- The part encloses a servo motor's rear winding head and brake, between stator housing and rear shield.
- Datum: front joint, z = 0; rear joint at z = 55; 72 mm square outline, y up.
- Front: stator housing spigot, up to 68 mm x 5 long, O-ring.
- Tie screws: four M5 x 120 with 1.6 mm washers at (±27.5, ±27.5). They pass 82 mm of stator housing and must enter the threads beyond by about 10 mm.
- Rear: shield spigot for a 63 mm register, 5 mm long, O-ring. Four M4 screws on a 54 mm circle at 50, 130, 235 and 305° reach 13.3 mm forward of the joint.
- Inside: lead guard, 60.8 mm across to z = 24.2, then 49.1 mm to z = 34.5; brake, 45 mm across, slides in from the rear to z = 33; flat lead sleeve at radius 26, 34° wide, on top.
- Side: rating plate, two 2 mm rivets 44 mm apart at z = 17.
- Yearly need: 6,000.

The tie screws fix where their heads sit: 120 - 82 - 10 - 1.6 gives about 26.5 mm. The casting therefore has an open channel in each corner from there to the rear, about 10 mm wide at the seat, with 8.6 mm of flat floor for an 8.5 mm head. Heavy corners in front of the channels call for gravity die casting, in A356.

The shield's screws need metal inside the O-ring, where the brake must also pass. Four bosses 8.8 mm wide grow from the wall, and a cut between them to 46.4 mm leaves the brake 0.7 mm all round. The upper pair stands at 50 and 130°, clear of the lead sleeve. M4 threads are 10 mm deep and the screws use 8 mm of them.

Both registers are turned, with a lead for the O-ring. The rivet holes are blind, so they open no path for water.

The part in FreeCAD (millimetres):

```python
"""Brake housing."""

import FreeCAD as App
import Part
from FreeCAD import Vector
from math import cos, hypot, radians, sin, sqrt, tan

FRAME, BEVEL = 72, 7
HALF = FRAME / 2
X_BRAKE_HOUSING = 133
X_SHIELD = 188
BRAKE_HOUSING_L = X_SHIELD - X_BRAKE_HOUSING
STOCK = 1
DRAFT = 0.7
CAST_R = 1.5
LEAD_IN = 0.5
HOUSING_REGISTER = 68
SHIELD_REGISTER = 63
SOCKET_L = 5.3
TIE_PITCH, TIE_HOLE, CHANNEL_AT, CHANNEL_R = 55, 5.5, 26.5, 5
BRAKE_ROOM_D, BRAKE_WAY, BOSS_D, BOSS_L = 63, 46.4, 8.8, 14  # the brake passes between the bosses of the shield screws
SHIELD_CIRCLE = 54
SHIELD_ANGLES = (50, 130, 235, 305)
X_PLATE = 150
RIVET_PITCH = 44
RIVET_D = 2
PITCH = {2: 0.4, 2.5: 0.45, 3: 0.5, 4: 0.7, 5: 0.8}
TAPS = {"flange": (4, 12), "shield": (4, 10), "cover": (4, 10.5), "earth": (4, 7.5),
        "coupling": (2.5, 6.5), "connector": (3, 6.1)}  # size and depth
RIVET_HOLE_DEPTH = 4

Z_AXIS = Vector(0, 0, 1)


def polar(r, angle):
    return r * cos(radians(angle)), r * sin(radians(angle))


def pinwheel(x, y):
    return [(x, y), (-y, x), (-x, -y), (y, -x)]


TIE_SCREWS = pinwheel(TIE_PITCH / 2, TIE_PITCH / 2)
SHIELD_SCREWS = [polar(SHIELD_CIRCLE / 2, a) for a in SHIELD_ANGLES]


def line(a, b):
    return Part.LineSegment(a, b).toShape()


def arc(a, b, c):
    return Part.Arc(a, b, c).toShape()


def profile(points):
    """A closed outline in XY. A third number rounds that corner."""
    corners = [Vector(p[0], p[1], 0) for p in points]
    bends = []
    for i, corner in enumerate(corners):
        if len(points[i]) == 3:
            radius = points[i][2]
            back = (corners[i - 1] - corner).normalize()
            ahead = (corners[(i + 1) % len(corners)] - corner).normalize()
            half_angle = back.getAngle(ahead) / 2
            reach = radius / tan(half_angle)
            middle = corner + (back + ahead).normalize() * (radius / sin(half_angle) - radius)
            bends.append((corner + back * reach, middle, corner + ahead * reach))
        else:
            bends.append((corner, None, corner))
    edges = []
    for i, (start, middle, end) in enumerate(bends):
        edges.append(line(bends[i - 1][2], start))
        if middle is not None:
            edges.append(arc(start, middle, end))
    return Part.Wire(edges)


def revolved(points):
    """The points of the outline are (radius, z)."""
    face = Part.Face(profile(points))
    face.rotate(Vector(0, 0, 0), Vector(1, 0, 0), 90)
    return face.revolve(Vector(0, 0, 0), Z_AXIS, 360)


def drilled_hole(d, depth):
    """Points down from its mouth and ends in a 140 degree point."""
    return revolved([(0, 0), (d / 2, 0), (d / 2, -depth), (0, -depth - d / 2 * tan(radians(20)))])


def tapped_hole(d, depth):
    """The tap drill goes three pitches deeper than the thread."""
    drill = drilled_hole(d - PITCH[d], depth + 3 * PITCH[d])
    return drill.fuse(Part.makeCylinder(d / 2, depth, Vector(0, 0, -depth))).removeSplitter()


def frame_section(z, inset=0):
    """The bevelled square of the body, at height z."""
    half = HALF - inset
    flat = half - (BEVEL - inset * (2 - sqrt(2)))
    points = []
    for a, b in zip(pinwheel(half, flat), pinwheel(flat, half)):
        points += [(*a, 1.5 - inset), (*b, 1.5 - inset)]
    return profile(points).translated(Vector(0, 0, z))


def socket_outline(register, face, way):
    """From the joint face inward: a 30 degree lead for the O-ring, then the register."""
    r = register / 2
    return [(r + 0.4, face), (r, face + way * 0.7), (r, face + way * SOCKET_L)]


def socket_cut(register, face, way):
    return revolved([(FRAME, face), *socket_outline(register, face, way), (0, face + way * SOCKET_L), (0, face - way * 2), (FRAME, face - way * 2)])


def channel_section(z, r):
    """A slot along X, at height z."""
    x = CHANNEL_R
    return Part.Wire([
        line(Vector(-x, -r, z), Vector(x, -r, z)),
        arc(Vector(x, -r, z), Vector(x + r, 0, z), Vector(x, r, z)),
        line(Vector(x, r, z), Vector(-x, r, z)),
        arc(Vector(-x, r, z), Vector(-x - r, 0, z), Vector(-x, -r, z)),
    ])


def brake_housing_casting():
    back = BRAKE_HOUSING_L + STOCK
    mouth_r = CHANNEL_R + 0.5
    end_r = mouth_r - (back - CHANNEL_AT) * tan(radians(1))
    channel = Part.makeLoft([channel_section(back, mouth_r), channel_section(CHANNEL_AT, end_r)], True, True)
    end_edges = [e for e in channel.Edges
                 if abs(e.BoundBox.ZMin - CHANNEL_AT) + abs(e.BoundBox.ZMax - CHANNEL_AT) < 0.01]
    channel = channel.makeFillet(0.7, end_edges)
    channel.translate(Vector(hypot(*TIE_SCREWS[0]) + CHANNEL_R, 0, 0))

    inset = (back + STOCK) * tan(radians(DRAFT))
    casting = Part.makeLoft([frame_section(-STOCK), frame_section(back, inset)], True, True)
    for angle in (45, 135, 225, 315):
        casting = casting.cut(channel.rotated(Vector(0, 0, 0), Z_AXIS, angle))
    return casting.cut(brake_room())


def room_section(z, wall, boss_r, corner_r):
    """The wall circle less the bosses of the shield screws, at height z."""
    boss_at = SHIELD_CIRCLE / 2
    y = boss_r + corner_r
    x = sqrt((wall - corner_r) ** 2 - y ** 2)  # (x, y) is the centre of the rounding between boss and wall
    scale = wall / (wall - corner_r)
    bisector = (Vector(x, y, 0).normalize() + Vector(0, -1, 0)).normalize() * corner_r
    mx, my = x + bisector.x, y + bisector.y
    edges = []
    for angle, following in zip(SHIELD_ANGLES, (*SHIELD_ANGLES[1:], SHIELD_ANGLES[0] + 360)):
        turn = App.Rotation(Z_AXIS, angle)
        p = [turn.multVec(Vector(px, py, z)) for px, py in (
            (x * scale, -y * scale), (mx, -my), (x, -boss_r),
            (boss_at, -boss_r), (boss_at - boss_r, 0), (boss_at, boss_r),
            (x, boss_r), (mx, my), (x * scale, y * scale))]
        next_start = App.Rotation(Z_AXIS, following).multVec(Vector(x * scale, -y * scale, z))
        edges += [
            arc(p[0], p[1], p[2]),
            line(p[2], p[3]),
            arc(p[3], p[4], p[5]),
            line(p[5], p[6]),
            arc(p[6], p[7], p[8]),
            arc(p[8], Vector(*polar(wall, (angle + following) / 2), z), next_start),
        ]
    return Part.Wire(edges)


def brake_room():
    """The cored inside, for the rear winding head and the brake, round the bosses of the shield screws"""
    small, large, floor = SHIELD_REGISTER / 2 - STOCK, HOUSING_REGISTER / 2 - STOCK, BRAKE_HOUSING_L - SOCKET_L + STOCK
    wall, foot = small - 0.2, floor - BOSS_L - STOCK
    grow = (floor - foot) * tan(radians(1))
    room = Part.makeLoft([room_section(floor, wall, BOSS_D / 2, CAST_R),
                          room_section(foot, wall + grow, BOSS_D / 2 - grow, CAST_R + grow)], True, True)
    room = room.fuse(revolved([(0, -STOCK), (large, -STOCK), (large - 0.2, 2.5, CAST_R), (BRAKE_ROOM_D / 2, SOCKET_L - STOCK), (wall + 0.3, foot), (0, foot)]))
    room = room.fuse(revolved([(0, floor), (wall, floor), (small, BRAKE_HOUSING_L + STOCK), (0, BRAKE_HOUSING_L + STOCK)]))
    return room.removeSplitter()


BOSS_BORE = [(BRAKE_WAY / 2 + LEAD_IN, BRAKE_HOUSING_L - SOCKET_L), (BRAKE_WAY / 2, BRAKE_HOUSING_L - SOCKET_L - LEAD_IN),
             (BRAKE_WAY / 2, BRAKE_HOUSING_L - SOCKET_L - BOSS_L - 1)]

housing = brake_housing_casting()
housing = housing.cut(socket_cut(HOUSING_REGISTER, 0, 1))
housing = housing.cut(socket_cut(SHIELD_REGISTER, BRAKE_HOUSING_L, -1))
for x, y in TIE_SCREWS:
    housing = housing.cut(Part.makeCylinder(TIE_HOLE / 2, BRAKE_HOUSING_L + 2 * STOCK, Vector(x, y, -STOCK)))
housing = housing.cut(revolved([(0, BOSS_BORE[0][1]), *BOSS_BORE, (0, BOSS_BORE[-1][1])]))
shield_tap = tapped_hole(*TAPS["shield"])
for x, y in SHIELD_SCREWS:
    housing = housing.cut(shield_tap.translated(Vector(x, y, BRAKE_HOUSING_L - SOCKET_L)))
rivet_hole = drilled_hole(RIVET_D, RIVET_HOLE_DEPTH + 1)
for side in (1, -1):
    place = App.Placement(Vector(-HALF, side * RIVET_PITCH / 2, X_PLATE - X_BRAKE_HOUSING), App.Rotation(Vector(0, 1, 0), -90))
    housing = housing.cut(rivet_hole.transformed(place.toMatrix()))

result = housing.removeSplitter()
Part.show(result)
```
